Round the rear of a robot's base, a 17 mm high gap between deck and skirt needs a dark, glossy closing strip through which two infrared sensors can watch for stair edges. Take the bottom of the gap, on the centre line over the drive axle, as datum: the outline runs 211 mm behind it and 204 mm to each side with 70 mm corners, both neighbours have 3 mm walls, and the strip must end at the wheel arches, 129 mm behind the axle. At each corner a beam slopes down at 45 degrees and crosses the outline 206 mm back, 160 mm aside and 6.8 mm up, 22 degrees outward from straight astern. There is no load beyond handling; 2,000 a year.

The look asks for tinted polycarbonate, moulded in one piece round the rear. The visible strip is 16.4 mm high and lies 1 mm behind the outline at its bottom and 1.4 mm at its top, so small steps between deck and skirt don't catch the eye.

It needs no screws. A thinner tongue runs along the top and the bottom edge, 2.8 mm high; its last 2.5 mm lie 0.2 to 0.3 mm behind the neighbours' walls. Once deck and skirt are closed, the strip is trapped.

The visible strip has 0.3 mm of play at its top and at its bottom. At the full 17 mm it would have none, and if the gap came out a few tenths low, the skirt wouldn't close. In use the strip rests on the skirt's rim, 0.3 mm lower than drawn, and the upper tongue still reaches 2.2 mm behind the deck's wall.

Tinted plastic in front of a sensor would weaken its beam and throw some of it back, so the ports are open holes, 13 mm across. The wall is 3.5 mm thick there, and its draft sets the hole's upper inner edge 3.8 mm behind the lower outer one. A beam at 45 degrees loses that much height: 9.2 mm stays clear, or 6.5 mm measured across the beam. The hole is drawn 8.5 mm up, and its centre lies 8.2 mm up once the strip rests on the skirt; the beam's axis then passes 2.1 mm from the upper edge and 4.3 mm from the lower one. The mould draws vertically, and level holes would need two slides. Drilling them in a jig is simpler at this volume.

CAD program (CadQuery, mm):

```python
"""Rear band. X is forward, Y left, Z up; the origin is on the floor under the drive axle, 69 below the bottom of the gap."""

import math
import cadquery as cq

SIDES = (1, -1)  # left, right
WALL = 3
SEAM, DRAFT = 0.3, 1.5
BASE_REAR, BASE_HALF, BASE_CORNER = -211, 204, 70
BAND_Z = 69
DECK_RIM_Z = 86
FENDER_R = 128
NOTCH_HALF = FENDER_R + 1.2
DROP_ANGLE = 22
DROP_PORT_D = 13
DROP_PORT_Z = 77.5


def tan(degrees):
    return math.tan(math.radians(degrees))


def base_corner(s, angle, r, z):
    """A point r from the centre of the base's rear corner on side s, and the way out there."""
    a = math.radians(angle)
    way = cq.Vector(-math.cos(a), s * math.sin(a), 0)
    return cq.Vector(BASE_REAR + BASE_CORNER, s * (BASE_HALF - BASE_CORNER), z) + way * r, way


def base_plan(w, z):
    """The rear half of the base's outline, w inside it, at height z."""
    rear, half, corner = BASE_REAR + w, BASE_HALF - w, BASE_CORNER - w
    return (
        cq.Workplane("XY", origin=(0, 0, z))
        .moveTo(0, half)
        .lineTo(rear + corner, half)
        .tangentArcPoint((rear, half - corner), relative=False)
        .lineTo(rear, corner - half)
        .tangentArcPoint((rear + corner, -half), relative=False)
        .lineTo(0, -half)
        .close()
    )


def base_slab(w, z, height):
    """The base's outline from z on upward, with draft."""
    return base_plan(w, z).extrude(height, taper=DRAFT)


def band():
    """The dark red band between deck and skirt, with a seam's play at both edges; its tongues lie behind the walls of deck and skirt."""
    z, height = BAND_Z - 3, 30
    behind_notch = (
        cq.Workplane("XZ")
        .polyline([
            (BASE_REAR - 10, z),
            (-NOTCH_HALF, z),
            (-NOTCH_HALF - height * tan(0.7), z + height),
            (BASE_REAR - 10, z + height),
        ])
        .close()
        .extrude(BASE_HALF + 10, both=True)
    )
    return (
        base_slab(1, BAND_Z + SEAM, DECK_RIM_Z - BAND_Z - 2 * SEAM)
        .union(base_plan(WALL + SEAM, BAND_Z - 2.5).extrude(DECK_RIM_Z - BAND_Z + 5))
        .cut(base_slab(WALL + 1.4, BAND_Z - 4, DECK_RIM_Z - BAND_Z + 8))
        .intersect(behind_notch)
    )


def drop_ports():
    """Where each rear drop sensor's port leaves the base, and its way out."""
    return [base_corner(s, DROP_ANGLE, BASE_CORNER, DROP_PORT_Z) for s in SIDES]


window = band()
for at, way in drop_ports():
    port = cq.Workplane(cq.Plane(origin=at, normal=way * -1)).circle(DROP_PORT_D / 2).extrude(8)
    window = window.cut(port)

result = window
```
